This part ends the opening stroke of a hand-operated knife switch: it crosses a pair of blades 20 mm from their hinge axis and lands in a cradle of 3.25 mm radius in the edge of a fixed 4 mm copper tongue between them. Each blade is 3 mm thick with a 5.1 mm hole; their inner faces are 5 mm apart when the switch is closed, draw together by a few tenths of a millimetre when it opens, and must stay free to do so, and the part may not work its way out. A hard pull on the handle lands it with 1,290 N when three poles share the load, or 3,860 N if one pole takes it all, in a dry indoor cabinet; the yearly need is 15,000.

A plain 5 mm pin would slide out of its loose holes and would touch the cradle only along a line. I give it a collar 6.5 mm in diameter, which cannot pass the 5.1 mm holes and fits the cradle's radius. The collar is 4.2 mm long, enough to cover the 4 mm tongue without ever holding the blades apart. The 5 mm ends turn freely in the blades, and the overall 11 mm brings them level with the outer faces.

If one pole takes everything, each end carries 1,930 N. Bending beside the collar is then 1,930 × 1.9 mm / 12.3 mm³ = 300 MPa, against 100 MPa when the load is shared. The higher figure has to be proved by test.

Cold heading suits this shape: the collar takes 7.1 mm of 5 mm wire, or 1.4 diameters, which one blow can upset without buckling. C10C is soft enough for that. Zinc plating keeps off rust.

CAD program (FreeCAD, mm):

```python
"""Stop pin."""

import FreeCAD as App
import Part
from FreeCAD import Vector

TONGUE_T = 4
BLADE_T = 3
EMBOSS = 0.5
PIN_D = 5
COLLAR_D, COLLAR_L = 6.5, 4.2  # the collar sits between the two blades and keeps the pin from sliding out
BLADE_OUT = TONGUE_T / 2 + EMBOSS + BLADE_T

pin = Part.makeCylinder(PIN_D / 2, 2 * BLADE_OUT, Vector(0, 0, -BLADE_OUT))
collar = Part.makeCylinder(COLLAR_D / 2, COLLAR_L, Vector(0, 0, -COLLAR_L / 2))
pin = pin.fuse(collar).removeSplitter()
pin = pin.makeFillet(0.2, [e for e in pin.Edges if isinstance(e.Curve, Part.Circle)])

result = pin
Part.show(result)
```
